The moving end of a drag chain hangs on this bracket, at the side of a robot's motor cover. The last link is 42 mm wide and 24 mm high with a rounded end, and turns on two 5 mm grooved pins whose axis is 15.2 mm out from the cover. Level with that axis, three cables go into the cover through a window 28 mm wide and 17 mm high, held by a split grommet; the cover has M3 nuts on the centre line, 26.4 and 44.4 mm below the axis. The chain tugs with perhaps 10 N at every reversal, all day. 300 a year will do.

The link needs a cheek on each side and the cover needs a flat back between them, so a U bent from 2 mm DC01 does it with two bends. Inside it measures 43 mm, 0.5 mm a side for the link between the flat cheeks. The bends need that much: the link's end comes within 3.2 mm of the cover, while the bends' 2 mm inner radius starts 4 mm out. With 0.2 mm a side between the cheeks, only 0.01 mm would be left there, and 0.08 mm of powder would make the link rub. The 43 mm leave 0.2 mm a side at the bends with the powder on. The pins press into 5 mm holes; 2 mm of steel gives them more to hold than thinner sheet would.

The cheeks reach 24 mm out at the chain, which leaves about 6 mm of metal beyond the pins' holes. Lower down, where only the screws are, they are cut back to 12 mm and simply stiffen the back.

The back carries the same 28 x 17 mm window as the cover, so the grommet locks through both sheets. Two M3 screws below it keep the bracket from turning when the chain tugs. It is tumbled before powder coating, since cables and hands touch its edges.

The model, in build123d:

```python
"""Chain bracket. The origin lies on the motor cover's side, on the chain's centre line and 120.4 mm below the pins' axis; x points into the cover, z up."""

import math
from build123d import *

X_AT = 27
SHEET_T = 1.5
BEAM_TOP = 519
Z_MID = 487
Z_HALF = 52.5
LINK_P = 34
LINK_W = 42
CHAIN_START = (136, BEAM_TOP + 12.5)
LAID_LINKS, CHAIN_BEND = 8, [170, 122, 72, 15]
CHAIN_WINDOW = (28, 17)
LINK_PIN = 5
CLEAR = {3: 3.4, 4: 4.5, 5: 5.5, 8: 9}
UP = (0, 0, 1)
RIGHT = (1, 0, 0)
REAR = (0, 1, 0)
CUT = Mode.SUBTRACT
BELOW = (Align.CENTER, Align.CENTER, Align.MAX)


def span(size, middle=0):
    return middle - size / 2, middle + size / 2


def seat(point, way=UP):
    """The place of a screw or hole at point, whose head or mouth looks along way."""
    return Plane(origin=point, z_dir=way).location


def block(x, y, z, r=0, mode=Mode.ADD, along=Axis.Z):
    """A block between three pairs of coordinates, its edges along one axis rounded to r."""
    solid = Solid.make_box(*(abs(b - a) for a, b in (x, y, z)), Plane((min(x), min(y), min(z))))
    add(solid.fillet(r, solid.edges().filter_by(along)) if r else solid, mode=mode)


def holes(points, way, *steps):
    """Holes of (diameter, depth) steps, whose mouths look along way."""
    with Locations(*[seat(p, way) for p in points]):
        for d, depth in steps:
            Cylinder(d / 2, depth, align=BELOW, mode=CUT)


def outline(*points):
    """A face through corners (x, y) or (x, y, radius)."""
    with BuildSketch() as sketch:
        add(Face(Wire.make_polygon([p[:2] for p in points])))
        for x, y, r in (p for p in points if len(p) == 3):
            fillet(sketch.vertices().sort_by_distance((x, y, 0))[0], r)
    face = sketch.face()
    return face if face.normal_at().Z > 0 else -face


def folded(t, *points):
    """The section of a sheet whose outside follows the points, turning left at each (x, y, inner radius)."""
    line = [Vector(p[:2]) for p in points]
    normals = [Vector(0, 0, 1).cross((b - a).normalized()) for a, b in zip(line, line[1:])]
    inner = [p + (m + n) * t / (1 + m.dot(n)) for p, m, n in zip(line, normals[:1] + normals, normals + normals[-1:])]
    return outline(*[(*p[:2], *(r + t for r in p[2:])) for p in points], *[(q.X, q.Y, *p[2:]) for q, p in zip(inner, points)][::-1])


def prism(face, axis, ends, mode=Mode.ADD):
    """Extrudes a face between two ends of an axis; the face lies in (y, z), (x, z) or (x, y)."""
    plane, way = {"x": (Plane.YZ.offset(ends[0]), RIGHT), "y": (Plane.XZ.offset(-ends[0]), REAR), "z": (Plane.XY.offset(ends[0]), UP)}[axis]
    extrude(plane * face, ends[1] - ends[0], dir=way, mode=mode)


def chain_pins(headings):
    pins = [CHAIN_START]
    for a in headings:
        pins.append((pins[-1][0] + LINK_P * math.cos(math.radians(a)), pins[-1][1] + LINK_P * math.sin(math.radians(a))))
    return pins


def chain_headings(rolled=0):
    """Each link's heading, when the bend has rolled so many links to the left."""
    return [180] * (LAID_LINKS + rolled) + CHAIN_BEND + [0] * (3 - rolled)


PINS = chain_pins(chain_headings())
CHAIN_END = (PINS[-1][0] - X_AT, PINS[-1][1] - Z_MID)
HOOD_HALF, BRACKET_SHEET, BRACKET_SCREW_Z = Z_HALF + SHEET_T, 2, (76, 94)

t, half, (x, z) = BRACKET_SHEET, LINK_W / 2 + 0.5, CHAIN_END  # the link's end reaches in between the bends
with BuildPart() as bracket:
    prism(folded(t, (-24, -half - t), (0, -half - t, t), (0, half + t, t), (-24, half + t)), "z", (65, z + 14))
    prism(outline((-30, 60), (-12, 60), (-12, z - 18, 2), (-30, z - 18)), "y", span(60), CUT)
    block((-t, 0), span(CHAIN_WINDOW[0]), span(CHAIN_WINDOW[1], z), 4, CUT, Axis.X)
    holes([(0, 0, h) for h in BRACKET_SCREW_Z], RIGHT, (CLEAR[3], t))
    for s in (-1, 1):
        holes([(x + HOOD_HALF, s * (half + t), z)], (0, s, 0), (LINK_PIN, t))

result = bracket.part
```
